Four sealed cable plugs hang on the front of a drone's granule hopper and need a holder that keeps them from shaking, yet lets them be pulled out by hand. They stand upright side by side at 12 mm pitch. Each mated pair is 40 mm long and 9 mm in diameter, soft-skinned, with an 11 mm collar over its middle 8 mm. The holder screws to two M3 rivet nuts 66 mm apart, level with the plugs' middle, on a flat 88 mm wide. When the hopper is lifted out, a wall passes 22 mm in front of the nuts' faces, and nothing may touch it. Expect vibration, dust and hosing; 3,000 a year.

Two rows of open jaws on a 3 mm base plate do the job in one moulding. PA6 without glass leaves the fingers some spring.

The jaws stand 10 mm above and below the plugs' middle, so they grip the 9 mm bodies and the collar lies between them; a plug can't slide out lengthwise. Each seat is 8.5 mm in diameter, half a millimetre tight on the soft skin. The jaws end 2 mm beyond the plugs' centres, which narrows the mouth to 7.5 mm: a push gets the plug in and a pull gets it out.

The plugs' axes are 13.2 mm from the nuts, so their collars reach 18.7 mm and pass the wall with 3 mm to spare. The plate is 76 x 34 mm, with 3.9 mm holes to forgive the nuts' positions. Two slides form the jaws.

The part in CadQuery (millimetres):

```python
"""Plug holder, drawn lying on its back: the origin is midway between the two nuts' faces, y points up along the plugs and z away from the hopper.

RECESS_Y, MOUNT_Y and PLUG_Y are places along the drone's own y axis, whose nose points to -y; only their differences count here, along z.
"""

import cadquery as cq

SIDES = (1, -1)
WALL = 3
DRAFT = 1
RECESS_Y = -69
CONTROL_SCREW_X = 33
RIVET_NUT_HEAD = 0.8
MOUNT_Y = RECESS_Y - RIVET_NUT_HEAD
LEAD_XS = (-18, -6, 6, 18)
PLUG_Y = -83
PLUG_D = 9
PLUG_GRIP = 0.5

plate = cq.Sketch().rect(2 * CONTROL_SCREW_X + 10, 34).vertices().fillet(6)
holder = cq.Workplane("XY").placeSketch(plate).extrude(WALL, taper=DRAFT)

ribs = (
    cq.Workplane("XY", origin=(0, 0, 1))
    .pushPoints([(0, y) for y in (-10, 10)])
    .rect(52, 3.2)
    .extrude(MOUNT_Y - PLUG_Y + 1, taper=DRAFT)
)
plugs = (
    cq.Workplane("XZ")
    .pushPoints([(x, MOUNT_Y - PLUG_Y) for x in LEAD_XS])
    .circle((PLUG_D - PLUG_GRIP) / 2)
    .extrude(20, both=True)
)
screws = (
    cq.Workplane("XY")
    .pushPoints([(s * CONTROL_SCREW_X, 0) for s in SIDES])
    .circle(3.9 / 2)
    .extrude(WALL)
)

result = holder.union(ribs).cut(plugs).cut(screws)
```
